Please design the iron core of a squirrel-cage rotor for a two-pole shaded-pole motor, 115 V, 50 or 60 Hz, running near 3,200 rpm on 60 Hz and below 3,000 rpm on 50 Hz.

The stator's bore is 42.7 mm, and its poles work on the middle 33 mm of their length. Keep an air gap of at least 0.3 mm. The shaft's seat is 11.525 mm, and the core is shrunk onto it.

An aluminium cage will be cast through the core under pressure. The alloy is A380, which conducts only 23% as well as copper, so the bars need plenty of section. No metal may escape to the rim.

Starting torque is small, about 0.02 N m, so the motor must not have positions in which it sticks. The rotor may run well above 100 C. We build 20,000 a year.

Alternating flux and 20,000 a year point to stamped 0.5 mm electrical steel, stacked to 33 mm. Rim and bore are ground to 42 and 11.5 mm. That leaves a 0.35 mm air gap and a shrink fit of 0.025 mm on the shaft.

There are 21 slots. The odd number keeps them from lining up with both poles at once. The stack is also twisted by 34 degrees, about two slot pitches, so the rotor starts much alike from every position.

A380 conducts poorly, so the slots are deep: 9.5 mm, tapering from 3.6 mm at the head to 1.5 mm at the foot. The taper keeps the teeth between them parallel, about 1.9 mm wide, so no part of a tooth saturates first. Nearly 5 mm of iron remains between slots and shaft.

Each slot stops 0.8 mm below the rim. This closed bridge keeps the molten aluminium in.

The part in FreeCAD (millimetres):

```python
"""Rotor core."""

import math
import FreeCAD as App
import Part
from FreeCAD import Vector

ROTOR_D = 42
ROTOR_L = 33
ROTOR_BORE = 11.5
BARS, SKEW = 21, 34  # an odd number, skewed two slots, starts alike in every position
BAR_TOP_R, BAR_H, BAR_HEAD, BAR_FOOT = 20.2, 9.5, 3.6, 1.5  # deep bars, sized for A380 at 23% IACS


def rotor_bars():
    """Pear-shaped bars between parallel teeth, twisted by the skew."""
    head = Vector(BAR_TOP_R - BAR_HEAD / 2, 0, -ROTOR_L / 2)
    foot = Vector(BAR_TOP_R - BAR_H + BAR_FOOT / 2, 0, -ROTOR_L / 2)
    flank = math.pi / 2 + math.asin((BAR_HEAD - BAR_FOOT) / 2 / (head - foot).Length)
    normal = Vector(math.cos(flank), math.sin(flank), 0)
    mirrored = Vector(normal.x, -normal.y, 0)

    head_left, head_right = head + normal * (BAR_HEAD / 2), head + mirrored * (BAR_HEAD / 2)
    foot_left, foot_right = foot + normal * (BAR_FOOT / 2), foot + mirrored * (BAR_FOOT / 2)
    outer = Part.Arc(head_right, head + Vector(BAR_HEAD / 2, 0, 0), head_left)
    inner = Part.Arc(foot_left, foot - Vector(BAR_FOOT / 2, 0, 0), foot_right)
    slot = Part.Wire([
        outer.toShape(),
        Part.LineSegment(head_left, foot_left).toShape(),
        inner.toShape(),
        Part.LineSegment(foot_right, head_right).toShape(),
    ])

    # 1 mm longer than the core, to cut clean through its top
    helix = Part.makeHelix(ROTOR_L * 360 / SKEW, ROTOR_L + 1, (head.x + foot.x) / 2)
    helix.translate(Vector(0, 0, -ROTOR_L / 2))
    bar = Part.Wire(helix).makePipeShell([slot], True, True)
    return [bar.rotated(Vector(0, 0, 0), Vector(0, 0, 1), 360 * n / BARS) for n in range(BARS)]


base = Vector(0, 0, -ROTOR_L / 2)
core = Part.makeCylinder(ROTOR_D / 2, ROTOR_L, base)
core = core.cut(Part.makeCylinder(ROTOR_BORE / 2, ROTOR_L, base))
core = core.cut(rotor_bars())

result = core
Part.show(result)
```
